- Holds a Hall switch under a slowly turning wheel, so that a magnet in the wheel marks the home position.
- Datum: top of a 3 mm deck, directly below the magnet's path, 50 mm from the wheel's axis.
- The wheel's underside, with the magnet flush in it, passes 45 mm above the deck at 5 rpm.
- Switch: 26 × 11 × 3 mm, two screw holes 18 mm apart, long side square to the radius. The magnet should pass 3 to 5 mm above it.
- Screw heads on the switch stand up to 2.4 mm high and must clear the wheel.
- The deck can be drilled, and is reached from below before the machine is complete.
- Room: a pedestal of 10 mm radius stands on the wheel's axis.
- Load: only the switch and its lead. Indoors. 10 a year.

Height is the one size that matters here. 45 mm less a 3 mm switch and a 4 mm gap leaves 38 mm. The screw heads then pass 1.6 mm under the wheel.

With almost no load and ten a year, a printed PETG block is enough. It is 28 × 13 mm in plan, 1 mm more than the switch on every side, with 3 mm corner radii. It prints standing up, so all its holes run along the build direction and need no support.

Thread-forming screws hold both ends, so there are no inserts. On top are two 2.3 mm holes, 9 mm deep, for 2.9 mm screws. Below are two 3.3 mm holes, 12 mm deep, for 4.2 mm screws that come up through the deck. Both pairs are 18 mm apart, and 17 mm of plastic remains between them.

The part in FreeCAD (millimetres):

```python
"""Sensor post."""

import FreeCAD as App
import Part
from FreeCAD import Vector

PILOT = {2.9: 2.3, 4.2: 3.3}  # for thread-forming screws
HALL_L = 26
HALL_W = 11
HALL_P = 18
SENSOR_POST_H = 38


def peg(places, d, low, high):
    """Upright cylinders from low to high."""
    return [Part.makeCylinder(d / 2, high - low, Vector(x, y, low)) for x, y in places]


HALL_HOLES = [(-HALL_P / 2, 0), (HALL_P / 2, 0)]

length = HALL_L + 2
width = HALL_W + 2
post = Part.makeBox(length, width, SENSOR_POST_H, Vector(-length / 2, -width / 2, 0))
corners = [
    e
    for e in post.Edges
    if abs(e.Vertexes[0].Z - e.Vertexes[-1].Z) > SENSOR_POST_H / 2
]
post = post.makeFillet(3, corners)
post = post.cut(peg(HALL_HOLES, PILOT[2.9], SENSOR_POST_H - 9, SENSOR_POST_H))
post = post.cut(peg(HALL_HOLES, PILOT[4.2], 0, 12))

result = post
Part.show(result)
```
